In a glider's buoyancy pump a piston works against the sea behind a rolling diaphragm. This part is the bore it rolls in. Datum: the front cap's inner face, positive aft.

- Diaphragm: for a 104 mm bore, with a bead of 3.7 mm cord on a 113.2 mm circle. It lies in the cap's recess, 118.1 mm across and 7 mm deep, and needs about 20% squeeze.
- Bearing housing: seats at +172 mm, with a 103.9 mm pilot 4 mm long and a 4 mm dowel standing 6 mm forward at 54.2 mm above the axis.
- Guide arm on top: 11.8 mm wide, from +86 to +120 mm at mid-stroke, moving 33 mm each way. It takes 14 N m, at most 18.5 N m.
- Two switch mounts on M3 screws: at +40 and +48 mm, 21° to starboard of the top, and at +132 and +140 mm, 21° to port.
- Six M6 studs on a 65 mm radius clamp it with 24 kN.
- Sea pressure 2 MPa behind the diaphragm; otherwise dry.
- 100 a year.

The diaphragm decides the front end. A collar seats on the cap's face, and the nose ahead of it reaches into the recess. Together they leave a closed groove 2.9 mm high for the 3.7 mm bead, a squeeze of 22% that no fitter has to set. A thin lip inside keeps the bead in place. The collar is 123 mm across, just inside the studs.

The barrel is 104 mm inside and 112 mm outside. Where the diaphragm presses on it the hoop stress is 2 x 52 / 4 = 26 MPa, and the studs add about 18 MPa of compression at the slot. Aluminium 6061 carries that easily. It is turned, then anodised.

A 12 mm slot is milled through the top for the guide arm, with straight sides 1 mm longer than its full travel at each end. At about 54 mm radius the 18.5 N m is only 340 N on its flank. A notch at the aft end takes the dowel, and four M3 threads carry the switch mounts.

The model, in OpenSCAD:

```openscad
// Pump cylinder. z runs aft from the tip of its nose, 6 mm ahead of the front cap's inner face; x is to starboard, y up.

$fn = 96;

TRIP = 32;
HARD_STOP = 33;
CYLINDER_BORE = 52;
CYLINDER_R = 56;
CYLINDER_L = 178;
LIP_R = 54.4;
BEAD_ROOF = 1.9;
SEAL_R = 59;
SEAL_L = 6;
SEAT_R = 61.5;
ARM_FROM = 92;
ARM_TO = 126;
ARM_LUG = 8;
SLOT_W = 12;
SLOT_FROM = ARM_FROM - HARD_STOP - 1;
SLOT_TO = ARM_TO + HARD_STOP + 1;
LIMIT_LEAD = 7.9;
function limit_at(way) = ARM_FROM + ARM_LUG / 2 + way * (TRIP + ARM_LUG / 2 - LIMIT_LEAD);  // fore to starboard, aft to port
MOUNT_LEAN = 21;
MOUNT_SCREWS = [14, 22];
PUMP_DOWEL_OUT = 6;
eps = 0.5;

// Hole towards the z axis, from its mouth on a cylinder about z.
module bored(r, z, angle, d, depth) {
    rotate([0, 0, angle])
        translate([r - depth, 0, z])
            rotate([0, 90, 0])
                cylinder(d = d, h = depth + eps);
}

// Slot along z, cut up through the top of the wall; length is between the centres of its ends.
module wall_slot(z, length, width) {
    translate([0, 45, z])
        rotate([-90, 0, 0])
            linear_extrude(20)
                hull()
                    for (s = [-1, 1])
                        translate([0, s * length / 2])
                            circle(d = width);
}

// Its collar seats on the front cap, and so sets the squeeze of the diaphragm's bead behind the lip
module body() {
    rotate_extrude($fn = 360)
        polygon(concat(
            [for (a = [180:7.5:270]) [CYLINDER_BORE + 1 + cos(a), 1 + sin(a)]],
            [
                [LIP_R - 0.4, 0],
                [LIP_R, 0.4],
                [LIP_R, BEAD_ROOF],
                [SEAL_R - 0.4, BEAD_ROOF],
                [SEAL_R, BEAD_ROOF + 0.4],
                [SEAL_R, SEAL_L],
                [SEAT_R, SEAL_L],
                [SEAT_R, SEAL_L + 4],
                [CYLINDER_R, SEAL_L + 7],
                [CYLINDER_R, CYLINDER_L - 0.6],
                [CYLINDER_R - 0.6, CYLINDER_L],
                [CYLINDER_BORE + 0.6, CYLINDER_L],
                [CYLINDER_BORE, CYLINDER_L - 0.6]
            ]
        ));
}

difference() {
    body();
    wall_slot((SLOT_FROM + SLOT_TO) / 2, SLOT_TO - SLOT_FROM, SLOT_W);
    wall_slot(CYLINDER_L, 2 * PUMP_DOWEL_OUT + 1, 4.1);
    for (way = [-1, 1], s = MOUNT_SCREWS)
        bored(CYLINDER_R, limit_at(way) + way * s, 90 + way * MOUNT_LEAN, 3, 5);
}
```
